The battery of a survey quadcopter hangs under the body and slides in from the rear. This lid closes its case, and its long edges carry the pack in two rails. The datum is the centre of the case's top rim.

- Case: 102 × 188 mm, with M3 threads 46.5 mm either side, at −87, −17, +44.5 and +87 mm along it; minus is the leading end.
- Rails: their lips start 51.3 mm from the centre, level with the rim. The grooves above are 3 mm high and end 55.8 mm from the centre.
- Room above the rim: 4 mm, screw heads included.
- Load: 150 N downward in a hard landing.
- The case holds lithium cells, so the lid must not feed a fire.
- The screws must stay tight for years, and the pack must enter the rails without catching.
- One per aircraft, 150 a year.

Fire safety and 150 a year lead to printed flame-retardant ABS.

The lid is 111 mm wide, so each edge reaches 4.2 mm over its lip, and 2.6 mm thick, which leaves 0.4 mm of play in the groove. The pack hangs mainly on the four inner screws, which stand only 4.8 mm from the lips. Each takes about 38 N. Over a lever of up to 7 mm and some 10 mm of lid beside the hole, that bends the plastic to about 24 MPa; it yields near 40.

Plastic creeps under a screw head, so the eight holes are wide enough for metal sleeves that carry the clamp. Shallow counterbores drop the heads and keep them inside the 4 mm.

Away from the edges, eight pockets halve the thickness and save weight; the strips between them stay full. For a smooth entry the corners are cut back 3 mm, the upper edges are chamfered, and the leading edge has a 1 mm slope underneath.

The model, in CadQuery:

```python
"""Battery lid."""

import cadquery as cq

SIDES = (1, -1)
CASE_Y = 19
CASE_L = 188
LID_T = 2.6
LID_X = 55.5
GROOVE_Y = 22.5
GROOVE_PITCH = 20.5
LID_SCREW, LID_SLEEVE, LID_LEAD_IN = (46.5, 87), (3.2, 4.5, 2), 1  # metal sleeves take the screws' clamp off the plastic
HANGER_RIBS = (-1, 2)  # the case's sides have upright grooves; the inner screws stand over these ribs between them, counted from the middle one, before and behind the pack's centre of mass
HANGER_YS = [GROOVE_Y - CASE_Y + k * GROOVE_PITCH for k in HANGER_RIBS]
LID_SCREWS = [(s * LID_SCREW[0], y) for s in SIDES for y in (-LID_SCREW[1], *HANGER_YS, LID_SCREW[1])]

lid = (
    cq.Workplane("XY")
    .box(2 * LID_X, CASE_L, LID_T, centered=(True, True, False))
    .edges("|Z")
    .chamfer(3)
    .faces(">Z")
    .edges()
    .chamfer(0.7)
)

# the lead-in under its front edge
lead_in = (
    cq.Workplane("YZ")
    .polyline([(-CASE_L / 2, 0), (LID_LEAD_IN - CASE_L / 2, 0), (-CASE_L / 2, LID_LEAD_IN)])
    .close()
    .extrude(LID_X, both=True)
)

result = (
    lid.cut(lead_in)
    .faces(">Z")
    .workplane(origin=(0, 0, LID_T))
    .rarray(38, 44, 2, 4)
    .rect(34, 40)
    .cutBlind(-1.3)
    .faces(">Z")
    .workplane(origin=(0, 0, LID_T))
    .pushPoints(LID_SCREWS)
    .cboreHole(LID_SLEEVE[1] + 0.2, 6.4, LID_T - LID_SLEEVE[2])
)
```
